- Closes the rear of a servo motor; service staff remove it to reach the resolver.
- Datum: the housing's rear face z = 0, shaft axis at the centre, z rearward.
- Housing: 126 mm square, corners recessed to 40 mm from the axis. M4 threads for 16 mm screws at (55, 31.5) and its quarter turns. Open screw wells, 8.2 mm across, at (-55, 31.5) and its quarter turns. The room inside comes within 54 mm of the axis at the corners.
- A flat rubber seal, 1.5 mm thick, lies between; it must be pressed to 1.2 mm and no further. It has 8.4 mm holes at the threads.
- Inside, the turning shaft reaches z = 9, and leads reach z = 5.
- Dust and splashes, IP64. No other load.
- 10,000 a year.

Nothing here needs a machined fit, so the cover is an A380 die casting used as cast and painted. Every hole is cored and every wall has draft.

The seal decides the underside. Four collars, 8 mm across and 1.2 mm high, pass through the seal's holes and land on the housing. However hard the screws are turned, the rubber is squeezed by 20 %. Eight bosses press the seal round the screws and round the open wells, where the rim alone would leave it unsupported.

A ring-shaped lip, 3 mm high, enters the housing's room and centres the cover within about 0.4 mm.

The part is 11.8 mm deep with a 3 mm end wall. Its inner face lies at z = 10, 1 mm behind the shaft. The screw heads sit in wells, 6 mm above the rim, which leaves a 16 mm screw 8.8 mm of thread.

CAD program (build123d, mm):

```python
"""Cover. Here z = 0 is its rim, 1.2 mm behind the housing's rear face; z runs rearward."""

from build123d import *

HALF = 63                        # half the square, and the height of the axis
NOTCH, NOTCH_R, EDGE_R = 39, 10, 6      # corner recesses: their walls from the axis, root and edge radius
TAIL_NOTCH, TAIL_EDGE_R = 40, 4.5       # the same on housing and cover
FRONT_LEN, STACK_LEN, REAR_LEN, HOUSING_LEN, LENGTH = 41, 100, 53, 43, 250
GASKET_GAP = 1.2
REAR_AT = FRONT_LEN + STACK_LEN
HOUSING_AT = REAR_AT + REAR_LEN
COVER_AT = HOUSING_AT + HOUSING_LEN + GASKET_GAP
COVER_LEN = LENGTH - COVER_AT
LOBE = (55, 31.5)                        # screw places beside the corner recesses
TIE_HOLES = [(LOBE[0], LOBE[1]), (-LOBE[1], LOBE[0]), (-LOBE[0], -LOBE[1]), (LOBE[1], -LOBE[0])]
SPARE_HOLES = [(-x, y) for x, y in TIE_HOLES]
CLEAR = {3: 3.4, 4: 4.5, 5: 5.5}
HOUSING_BORE = 8.2
COVER_EDGE_R = 2.5
COVER_WALL, COVER_WELL_D, COVER_COLLAR_D = 3, 8.2, 8
COVER_RIM, COVER_LIP_D, COVER_LIP_H, COVER_SEAT, COVER_BOSS_D = 3.2, 108, 3, 6, 15


def level(z):
    return Plane.XY.offset(z)


def outline(z=0, notch=NOTCH, edge=EDGE_R, inset=0, side=0):
    """The body's section: a square with four recessed corners, less inset all round and side at both flanks."""
    wide, high, wall = HALF - inset - side, HALF - inset, notch - inset
    with BuildSketch(level(z)) as section:
        Rectangle(2 * wide, 2 * wall)
        Rectangle(2 * wall, 2 * high)
        fillet([v for v in section.vertices() if max(abs(v.X), abs(v.Y)) < wall + 1], NOTCH_R + inset)
        fillet([v for v in section.vertices() if max(abs(v.X), abs(v.Y)) > wide - 0.01], max(edge - inset, 1.5))
    return section.sketch


def rounded_profile(*points):
    """A half section whose corners (radius, z, fillet) are rounded."""
    with BuildSketch(Plane.XZ) as section:
        Polygon(*[p[:2] for p in points], align=None)
        for r, z, radius in [p for p in points if len(p) == 3]:
            fillet(section.vertices().sort_by_distance((r, z, 0))[0], radius)
    return section.sketch


def circles(places, d, z):
    with BuildSketch(level(z)) as section:
        with Locations(*places):
            Circle(d / 2)
    return section.sketch


floor, lip = COVER_LEN - COVER_WALL, COVER_LIP_D / 2
with BuildPart() as cover:
    extrude(outline(0, TAIL_NOTCH, TAIL_EDGE_R), COVER_LEN, taper=1.5)
    fillet(cover.edges().group_by(Axis.Z)[-1], COVER_EDGE_R)
    # room, centring lip and screw wells
    extrude(outline(0, TAIL_NOTCH, TAIL_EDGE_R, COVER_RIM), floor, taper=3.2, mode=Mode.SUBTRACT)
    fillet(cover.edges().filter_by_position(Axis.Z, floor - 0.01, floor + 0.01), 0.8)
    # eight bosses press the gasket round the cover's screws and round the wells of the housing's; four collars stop the squeeze
    extrude(circles(TIE_HOLES + SPARE_HOLES, COVER_BOSS_D, floor + 0.3), -floor - 0.3, taper=3.2)
    extrude(circles(SPARE_HOLES, HOUSING_BORE, 0), floor, taper=3.2, mode=Mode.SUBTRACT)
    extrude(circles(TIE_HOLES, COVER_COLLAR_D, 0), -GASKET_GAP, taper=3.2)
    revolve(rounded_profile((lip + 1.2, floor + 1), (lip + 1.2, floor), (lip + 0.1, floor, 0.8), (lip - 0.55, -COVER_LIP_H, 0.8), (lip - 2.6, -COVER_LIP_H, 0.8),
                            (lip - 3.3, floor, 0.8), (lip - 4.4, floor), (lip - 4.4, floor + 1)), Axis.Z)
    extrude(circles(TIE_HOLES, COVER_WELL_D, COVER_LEN), COVER_SEAT - COVER_LEN, taper=4, mode=Mode.SUBTRACT)
    extrude(circles(TIE_HOLES, CLEAR[4] + 0.9, -GASKET_GAP), COVER_SEAT + GASKET_GAP, taper=3.4, mode=Mode.SUBTRACT)

result = cover.part
```
